This shaft centres the spinning bell of a drone's outrunner motor; the bell itself passes the torque to the blades, so the shaft sees 330 N of thrust in either direction and the bending from gusts, at up to 3,800 rpm. Taking the lower face of the lower bearing as zero, two 15 x 28 x 7 bearings sit at 0 to 7 and 28 to 35 mm, and the bell's 15.00 mm bore runs from 35 to 50 mm, with a 0.5 mm chamfer at its top and a recess above it 19.4 mm across and 2 mm deep. Below the lower bearing come a shim of about 0.5 mm and a retaining washer 19 mm across, held by an M5 x 12 screw; rain can reach the motor, and 1,200 are needed a year.

Two fits and an end stop at each end settle this piece. It is turned from 420 stainless, which resists rain and can be hardened to 50 HRC, then ground.

The bearing length is 15.008 mm across, a light fit in the inner rings. From 1 mm above the upper bearing it grows to 15.05 mm, which is 0.05 mm tight in the bell and never enters a bearing.

A head 19 mm across and 2 mm thick fills the bell's recess and pulls against it when thrust lifts the bell. Its 0.5 mm root fillet fits the bore's chamfer. The other end stops 0.5 mm below the lower bearing, level with the shim, and has an M5 thread 13 mm deep; the screw uses 10 mm of it beyond the 2 mm washer.

The part in CadQuery (millimetres):

```python
"""Motor shaft. Z = 0 is its threaded end, 0.5 below the lower bearing's lower face.

BEARING_Z and BELL_Z count from the motor's mounting face, 7 below that same bearing face.
"""

import cadquery as cq

PITCH = {3: 0.5, 4: 0.7, 5: 0.8, 6: 1.0}             # metric coarse threads
LEAD_IN = 0.5
BEARING, BEARING_Z = (15, 28, 7), (7, 35)                                         # 6902
BELL_Z = 47
BELL_H = 9
BELL_HUB = (19, 5)
BELL_PILOT = (25, 3)
SHAFT_HEAD = (19, 2)
END_SHIM_T = 0.5


def tapped(m, depth):
    drilled = cq.Workplane("XY").circle((m - PITCH[m]) / 2).extrude(depth + 3 * PITCH[m])
    return drilled.union(cq.Workplane("XY").circle(m / 2).extrude(depth))


BELL_TOP = BELL_H + BELL_PILOT[1]
SHAFT_R, SHAFT_SEAT_R = BEARING[0] / 2 + 0.004, BEARING[0] / 2 + 0.025      # k5 in the bearings, 0.05 tight in the bell
SHAFT_L = BELL_Z + BELL_TOP - SHAFT_HEAD[1] - BEARING_Z[0] + END_SHIM_T
SHAFT_SEAT_Z, SHAFT_THREAD, SHAFT_FILLET = SHAFT_L - (BELL_TOP - SHAFT_HEAD[1] + BELL_HUB[1]) + 1, 13, 0.5

(head, head_h), c = SHAFT_HEAD, LEAD_IN

# A lathe section (radius, height) about Z.
shaft = (
    cq.Workplane("XZ")
    .moveTo(0, 0)
    .lineTo(SHAFT_R - c, 0)
    .lineTo(SHAFT_R, c)
    .lineTo(SHAFT_R, SHAFT_SEAT_Z)
    .lineTo(SHAFT_SEAT_R, SHAFT_SEAT_Z)
    .lineTo(SHAFT_SEAT_R, SHAFT_L - SHAFT_FILLET)
    .tangentArcPoint((SHAFT_SEAT_R + SHAFT_FILLET, SHAFT_L), relative=False)
    .lineTo(head / 2, SHAFT_L)
    .lineTo(head / 2, SHAFT_L + head_h - c)
    .lineTo(head / 2 - c, SHAFT_L + head_h)
    .lineTo(0, SHAFT_L + head_h)
    .close()
    .revolve(360, (0, 0, 0), (0, 1, 0))
    .cut(tapped(5, SHAFT_THREAD))
)

result = shaft
```
